A small rinse valve has a screwed stem that must be held in its body, guided, and stopped after opening by 1.5 mm. Heights count from the body's front face: behind it is an M20 × 1 tapped hole 12 mm deep, in which the stem's 14 mm collar has its front at −10 mm when shut; the stem's M10 × 1 thread runs forward from −8 mm to a knob at +9 mm, and an M3 screw with a 5.6 mm head can be set in the face 15 mm below the axis. Next to it a valve cover begins 18 mm above the axis; 160 a year are wanted, for acid vapour, a hand torque of up to 1 N m on the knob, and removal from the front for a new stem seal.

Opening the knob too hard drives the stem's collar against this gland and tries to unscrew it along with the stem. Eight notches of 3 mm radius run through its 28 mm flange, and the M3 screw's head sits in one of them as a lock. With a notch every 45 degrees and 1 mm of pitch, the gland is never more than 0.13 mm from tight. The notches also take a hook spanner.

The collar's room is 14.5 mm wide and ends at −8.5 mm, which gives the 1.5 mm of lift. From there the M10 × 1 thread runs 15.5 mm to the front and guides the stem.

One N m on that thread gives roughly 1,000 / (0.2 × 10) = 500 N. The outer thread is 8.5 mm long and carries it at 500 / (π × 19 × 8.5 / 2) = 2 MPa. A relief behind the flange lets it seat on the face.

PVDF stands the vapour; the gland is turned from rod and its notches are milled.

CAD program (FreeCAD, mm):

```python
"""Bleed gland. z runs forward along its axis; the body's front face lies at z = 29."""

import FreeCAD as App
import Part
from FreeCAD import Vector

BODY_FACE = 29
BLEED_BORE = 10
BLEED_STROKE = 1.5
GLAND_THREAD = 20
GLAND_TIP = 18.5
GLAND_D = 28
GLAND_TOP = 36
GLAND_NOTCH = 6
GLAND_NOTCHES = 8
LOCK_AT = 15
GLAND_RELIEF_D, GLAND_RELIEF = 18.5, (BODY_FACE - 2, BODY_FACE)
BLEED_COLLAR = 14
BLEED_COLLAR_TOP = 19


def half_section(*points):
    """A closed outline of radii and heights, to be revolved about z."""
    corners = [Vector(r, 0, z) for r, z in points]
    return Part.Face(Part.makePolygon(corners + corners[:1]))


stop, relief = BLEED_COLLAR_TOP + BLEED_STROKE, GLAND_RELIEF_D / 2
section = half_section((BLEED_COLLAR / 2 + 0.25, GLAND_TIP), (relief, GLAND_TIP), (GLAND_THREAD / 2, GLAND_TIP + 0.5),
                       (GLAND_THREAD / 2, GLAND_RELIEF[0]), (relief, GLAND_RELIEF[0]), (relief, BODY_FACE), (GLAND_D / 2, BODY_FACE),
                       (GLAND_D / 2, GLAND_TOP), (BLEED_BORE / 2, GLAND_TOP), (BLEED_BORE / 2, stop), (BLEED_COLLAR / 2 + 0.25, stop))
gland = section.revolve(Vector(0, 0, 0), Vector(0, 0, 1), 360)

notch = Part.makeCylinder(GLAND_NOTCH / 2, GLAND_TOP - BODY_FACE + 2, Vector(LOCK_AT, 0, BODY_FACE - 1))
notches = [notch.rotated(Vector(0, 0, 0), Vector(0, 0, 1), i * 360 / GLAND_NOTCHES) for i in range(GLAND_NOTCHES)]
gland = gland.cut(notches).removeSplitter()

result = gland
Part.show(result)
```
